This part swings ±140° between two forearm cheeks 90 mm apart and carries the last joint of a welding arm; sizes are from the point where bend axis and tool axis cross. On the bend axis it takes a reducer with a 62 mm body 18 mm deep and a 78 mm flange seated at 33, and opposite it a 25 × 37 × 7 mm ball bearing ending at 44; an equal reducer seats at 78 on the tool axis, with a 25 mm shaft bush behind it whose 47 mm flange seats at 51. Each reducer has eight M3 screws on a 70 mm circle, two mitre gears 21 mm across enter along the two axes and mesh in grease at the crossing, the joints bring up to 34 N·m, the tool weighs 6 kg, and 3,000 are needed a year. Eight M4 screws on a 38 mm circle hold the bush. A 4 mm key sets each joint's zero, laid by a block on pegs into slots: for the bend, here and in the nose of the forearm's fork; for the tool's turn, here and in the ring and flange that follow the second reducer. The user's cable clamp needs an M4 thread.

Everything follows two crossed axes, so the body is two drums: 88 mm across on the bend axis, 84 mm on the tool axis. It is 88 mm wide between its machined sides and clears each cheek by 1 mm.

The arm has to lift this piece at full reach, so it is A356 aluminium, treated to T6. At this volume a metal mould pays, and a sand core makes the gear room. The core is held through the three openings that are bored later anyway.

The 62 mm pilots leave 13 mm of wall in the bend drum and 11 mm in the tool drum, enough for the M3 threads at radius 35. The 25 mm bush seat lets the 21 mm gear through with its shaft, so shaft, bush and gear go in as one unit.

The ball bearing's outer ring is pressed in. The reducer alone locates the joint endways. Two M10 × 1 ports give each grease room its own plug.

CAD program (CadQuery, mm):

```python
"""Wrist body, from the point where its axes cross: J5 bends it about y, with the reducer at +y; J6 turns the tool about z, with the tool toward -z."""

import math
import cadquery as cq

FLANGE_L = 100
DRAFT = 1.5
LEAD_IN = 0.5  # chamfer at the mouth of a seat
GRIP = 0.01  # the ball bearing's N7 seat is bored twice this under its outer ring
PITCH = {3: 0.5, 4: 0.7}
DRILL_POINT = 0.18  # of its diameter, at 140 degrees


def drill(d, depth):
    """A drilled hole, down from the origin."""
    profile = [(0, 0), (d / 2, 0), (d / 2, -depth), (0, -depth - DRILL_POINT * d)]
    return cq.Workplane("XZ").polyline(profile).close().revolve(360, (0, 0, 0), (0, 1, 0)).val()


def tap(d, depth):
    """A tapped hole with its core drilled two pitches deeper, down from the origin."""
    core, end = d - PITCH[d], -depth - 2 * PITCH[d]
    profile = [(0, 0), (d / 2, 0), (d / 2, -depth), (core / 2, -depth), (core / 2, end), (0, end - DRILL_POINT * core)]
    return cq.Workplane("XZ").polyline(profile).close().revolve(360, (0, 0, 0), (0, 1, 0)).val()


def at_each(points, tool):
    """The tool at each point of a workplane that faces out of the part."""
    return points.eachpoint(lambda loc: tool.moved(loc), True)


ZERO_KEY = 4

BEARING_6805 = (25, 37, 7)
FLAT_BODY = 62
FLAT_DEPTH = 18
FLAT_FLANGE = 78
FLAT_OUT_Z = 12
BUSH_D = 25
FORK_GAP = 45
CHEEK_WEB = 51
WRIST_R, WRIST_HALF, WRIST_BARREL_R, TOOL_FLANGE_T = 44, FORK_GAP - 1, 42, 10
J5_SEAT, J6_SEAT = FORK_GAP - FLAT_OUT_Z, TOOL_FLANGE_T + FLAT_OUT_Z - FLANGE_L
WRIST_LUG, WRIST_LUG_END, WRIST_LUG_SEAT, WRIST_LUG_SCREW = 25, -36, -37.5, (-30, -40)  # its screw blanks the thread for the user's cable clamp
INDEX_FACE = 1.5 - WRIST_BARREL_R

# the lug narrows toward its tip
narrowing = abs(WRIST_LUG_END) * math.tan(math.radians(DRAFT))
lug_root = cq.Sketch().rect(WRIST_LUG, WRIST_LUG).vertices().fillet(2)
lug_tip = (
    cq.Sketch()
    .rect(WRIST_LUG - 2 * narrowing, WRIST_LUG - 2 * narrowing)
    .vertices()
    .fillet(2 - narrowing)
)
lug = (
    cq.Workplane("YZ", origin=(0, -26.5, -34.5))
    .placeSketch(lug_root, lug_tip.moved(cq.Location((0, 0, WRIST_LUG_END))))
    .loft(ruled=True)
    .faces("<X")
    .edges()
    .fillet(1)
)

body = (
    cq.Workplane("XZ")
    .circle(WRIST_R)
    .extrude(WRIST_HALF, both=True)
    .union(cq.Workplane("XY").circle(WRIST_BARREL_R).extrude(J6_SEAT))
    .union(lug)
)

# along J5: bearing seat, way for the mitre gear, the gears' grease room, J5 pilot and flange room
bearing_r = BEARING_6805[1] / 2 - GRIP
pilot_r = FLAT_BODY / 2
j5_room = (
    cq.Workplane("XY")
    .moveTo(0, -WRIST_HALF)
    .lineTo(bearing_r + LEAD_IN, -WRIST_HALF)
    .lineTo(bearing_r, LEAD_IN - WRIST_HALF)
    .lineTo(bearing_r, BEARING_6805[2] - WRIST_HALF)
    .lineTo(16, BEARING_6805[2] - WRIST_HALF)
    .lineTo(16, -32)
    .lineTo(27, -32)
    .tangentArcPoint((33, -26), relative=False)
    .lineTo(33, 9)
    .tangentArcPoint((30, 12), relative=False)
    .lineTo(29.5, 12)
    .tangentArcPoint((28, 13.5), relative=False)
    .lineTo(28, J5_SEAT - FLAT_DEPTH - 1)
    .lineTo(pilot_r, J5_SEAT - FLAT_DEPTH - 1)
    .lineTo(pilot_r, J5_SEAT - LEAD_IN)
    .lineTo(pilot_r + LEAD_IN, J5_SEAT)
    .lineTo(FLAT_FLANGE / 2 + 1, J5_SEAT)
    .lineTo(FLAT_FLANGE / 2 + 1, WRIST_HALF)
    .lineTo(0, WRIST_HALF)
    .close()
    .revolve(360, (0, 0, 0), (0, 1, 0))
)

# along J6: pilot, the room behind the reducer, bush flange seat and bush seat
j6_room = (
    cq.Workplane("XZ")
    .moveTo(0, J6_SEAT)
    .lineTo(pilot_r + LEAD_IN, J6_SEAT)
    .lineTo(pilot_r, J6_SEAT + LEAD_IN)
    .lineTo(pilot_r, -65)
    .threePointArc((31 + 3 * math.sqrt(0.5), -62 - 3 * math.sqrt(0.5)), (34, -62))
    .lineTo(34, -46)
    .tangentArcPoint((30, -42), relative=False)
    .lineTo(28.3368, -42)
    .tangentArcPoint((24.3403, -45.8335), relative=False)
    .lineTo(24.125, -CHEEK_WEB)
    .lineTo(BUSH_D / 2 + LEAD_IN, -CHEEK_WEB)
    .lineTo(BUSH_D / 2, LEAD_IN - CHEEK_WEB)
    .lineTo(BUSH_D / 2, -26)
    .lineTo(0, -26)
    .close()
    .revolve(360, (0, 0, 0), (0, 1, 0))
)
body = body.cut(j5_room).cut(j6_room)

# reducer screws and bush screws
j5_face = cq.Workplane("ZX", origin=(0, J5_SEAT, 0))
j6_face = cq.Workplane("YX", origin=(0, 0, J6_SEAT))
bush_face = cq.Workplane("YX", origin=(0, 0, -CHEEK_WEB))
body = (
    body.cut(at_each(j5_face.polarArray(35, 22.5, 360, 8), tap(3, 8)))
    .cut(at_each(j6_face.polarArray(35, 22.5, 360, 8), tap(3, 9)))
    .cut(at_each(bush_face.polarArray(19, 0, 360, 8), tap(4, 7.5)))
)

# index mark, with zero slots and gauge holes
index_mark = cq.Workplane("XZ", origin=(0, INDEX_FACE, 0)).center(0, -69.5).rect(36, 45).extrude(4)
slot_floor = cq.Workplane("XZ", origin=(0, INDEX_FACE + 1.5, 0))
j5_slot = slot_floor.center(0, -55).slot2D(8 + ZERO_KEY, ZERO_KEY, 90).extrude(1.5)  # for J5, with the fork's nose
j6_slot = slot_floor.center(0, J6_SEAT + 0.5).slot2D(13 + ZERO_KEY, ZERO_KEY, 90).extrude(1.5)  # for J6, with ring and flange
gauge_points = [(x, z) for x in (-6, 6) for z in (-55, J6_SEAT + 5)]
gauge_holes = at_each(cq.Workplane("XZ", origin=(0, INDEX_FACE, 0)).pushPoints(gauge_points), drill(4, 3))
body = body.cut(index_mark).cut(j5_slot).cut(j6_slot).cut(gauge_holes)

# lug screw and its seat
lug_face = cq.Workplane("XZ", origin=(0, WRIST_LUG_SEAT, 0)).pushPoints([WRIST_LUG_SCREW])
body = body.cut(lug_face.circle(4).extrude(2)).cut(at_each(lug_face, tap(4, 7.5)))

# grease ports of the J5 and the J6 room
grease_ports = cq.Workplane("ZY", origin=(-31, 0, 0)).pushPoints([(0, 0), (-48, 0)]).circle(5).extrude(15)
body = body.cut(grease_ports)

result = body
```
